The lower outlet of a drone's spray tank needs a cap that holds the strainer and leads the liquid to the suction hose. Datum is the neck's lower end, heights downward. The neck is 38 mm outside, with two turns of right-hand thread, 5 mm pitch, 42 mm over the crests, from 3.3 to 13.3 mm above the datum. Its flange is 17 mm above the datum. Pressed against the neck's end lie a rubber gasket, the strainer's rim (38 mm across, 1 mm thick) and a second gasket, 5 mm in all when squeezed. Strainer and gaskets should come away with the cap for cleaning. A hose elbow with a G1/4 male thread, 8 mm long, screws in from below on the centre line. The head of liquid is about 0.2 m and the flow 3.2 L/min. Crop chemicals, -20 to 50 °C. One per craft, 3,000 a year.

The cap has to hold a tapped pipe thread as well as its own, so it is PP, which is stiffer than polyethylene and stands the chemicals. The grade must be an impact copolymer, as plain PP turns brittle near 0 °C and the cap sees -20 °C. It is injection moulded. The large thread is chased on a lathe. The hole for the elbow, moulded 10.8 to 11.2 mm across, is drilled out to 11.8 mm and the G1/4 tapped in a jig.

A 20 mm boss reaches 8 mm below the seat. That gives the elbow its full 8 mm of thread, with 3.4 mm of wall round it.

Above the seat, a land 4.3 mm high and about 37.9 mm across is meant to grip the 38 mm strainer rim lightly, so that strainer and gaskets come off with the cap. The grip is only 0.03 to 0.05 mm, less than a PP moulding varies. Where it is lost, the upper gasket can stick to the neck, perhaps with the strainer hanging from it, and must then be picked off. So the land as drawn doesn't surely meet the need, and two things must change. The land must get three upright ribs, 0.3 mm proud, which leave about 37.4 mm between them and give way as the 38 mm rim is pushed in. The upper gasket must have a bore of 22 mm, so that it sits tight round the foot of the strainer's thimble, 23 mm across, and comes off with it. The land ends 0.7 mm short of the neck, which can then press the stack home.

The skirt is 20 mm deep and stops 2 mm from the neck's flange. Sixteen round ribs make it easy to turn with wet fingers.

The model, in CadQuery:

```python
"""Outlet cap."""

import math
import cadquery as cq

DRAFT = 1.0
CREST, FLANK = 1.2, 30  # of moulded threads
OUTLET_D = 42
NECK_RIB = 2
NECK_PITCH = 5
NECK_THREAD = 3.5
CAP_PLAY = 0.8
CAP_CLEAR = 0.7
CAP_RELIEF = 6
CAP_WALL = 3
STRAINER_RIM = 1
ELBOW_THREAD = 13.16
GASKET_T = 2
OUTLET_STACK = 2 * GASKET_T + STRAINER_RIM


def slope(angle):
    return math.tan(math.radians(angle))


def helix_rib(root_d, tip_d, lead, degrees, z, start=0):
    """A right-handed trapezoidal thread rib, its root sunk into the wall; z is its height at the angle 0."""
    root, tip, z = root_d / 2, tip_d / 2, z + lead * start / 360
    sunk, foot = root + math.copysign(0.4, root - tip), CREST / 2 + (abs(tip - root) + 0.4) * slope(FLANK)
    section = cq.Wire.makePolygon(
        [
            cq.Vector(sunk, 0, z - foot),
            cq.Vector(tip, 0, z - CREST / 2),
            cq.Vector(tip, 0, z + CREST / 2),
            cq.Vector(sunk, 0, z + foot),
        ],
        close=True,
    )
    path = cq.Wire.makeHelix(lead, lead * degrees / 360, root, cq.Vector(0, 0, z))
    rib = cq.Solid.sweep(section, [], path, makeSolid=True, isFrenet=True)
    return rib.rotate(cq.Vector(0, 0, 0), cq.Vector(0, 0, 1), start)


def flank_step(male_d, female_d):
    """How far a nut's rib lies behind the screw's, flank on flank."""
    return CREST + (male_d - female_d) / 2 * slope(FLANK) + 0.03


def cap_bore(d):
    return d + CAP_PLAY - 2 * NECK_RIB


def cap_rib_z(d, gap):
    """The height of a cap's rib at the angle 0, when its seat stands a gap off the neck's end."""
    return -gap - NECK_THREAD - flank_step(d, cap_bore(d))


def cap_thread(d, gap, depth):
    """From the relief next to the seat to the rim; built with the rim down, and turned over for this cap."""
    low = cap_rib_z(d, gap) - 3 * NECK_PITCH
    height = depth + CAP_CLEAR - gap - CAP_RELIEF
    band = cq.Workplane("XY", origin=(0, 0, -depth)).rect(2 * d, 2 * d).extrude(height).val()
    turns = [helix_rib(d + CAP_PLAY, cap_bore(d), NECK_PITCH, 360, low, 360 * k + 15) for k in range(4)]
    return cq.Workplane("XY").newObject([turn.intersect(band) for turn in turns])


OUTLET_CAP_DEPTH = 20
CAP_SKIRT = 1.8


def outlet_cap_moulding():
    """Its origin is the face that presses the strainer's rim between two gaskets, 5 mm below the neck's end; z points up, toward the tank.
    The elbow screws into its middle from below."""
    bore, r = cap_bore(OUTLET_D) / 2, (OUTLET_D + CAP_PLAY) / 2 + CAP_SKIRT
    body = (
        cq.Workplane("XZ")
        .polyline(
            [
                (5.6, 0),
                (bore - 0.45, 0),
                (bore - 0.2, OUTLET_CAP_DEPTH),
                (r + 0.4, OUTLET_CAP_DEPTH),
                (r, -1.5),
                (r - 1.5, -CAP_WALL),
                (10.3, -CAP_WALL),
                (10, -8),
                (5.4, -8),
            ]
        )
        .close()
        .revolve(360, (0, 0, 0), (0, 1, 0))
    )
    length = OUTLET_CAP_DEPTH - 2
    grip = cq.Solid.makeCone(1.3 - length * slope(DRAFT), 1.3, length)
    grips = (
        cq.Workplane("XY", origin=(0, 0, 2))
        .polarArray(r + 0.1, 0, 360, 16)
        .eachpoint(lambda loc: grip.moved(loc))
    )
    return body.union(grips)


elbow_hole = cq.Workplane("XY").circle(ELBOW_THREAD / 2).extrude(-9)
neck_room = (
    cq.Workplane("XY", origin=(0, 0, OUTLET_STACK - CAP_CLEAR))
    .circle((OUTLET_D + CAP_PLAY) / 2)
    .extrude(OUTLET_CAP_DEPTH)
)
thread = cap_thread(OUTLET_D, OUTLET_STACK, OUTLET_CAP_DEPTH).rotate((0, 0, 0), (0, 1, 0), 180)

result = outlet_cap_moulding().cut(elbow_hole).cut(neck_room).union(thread)
```
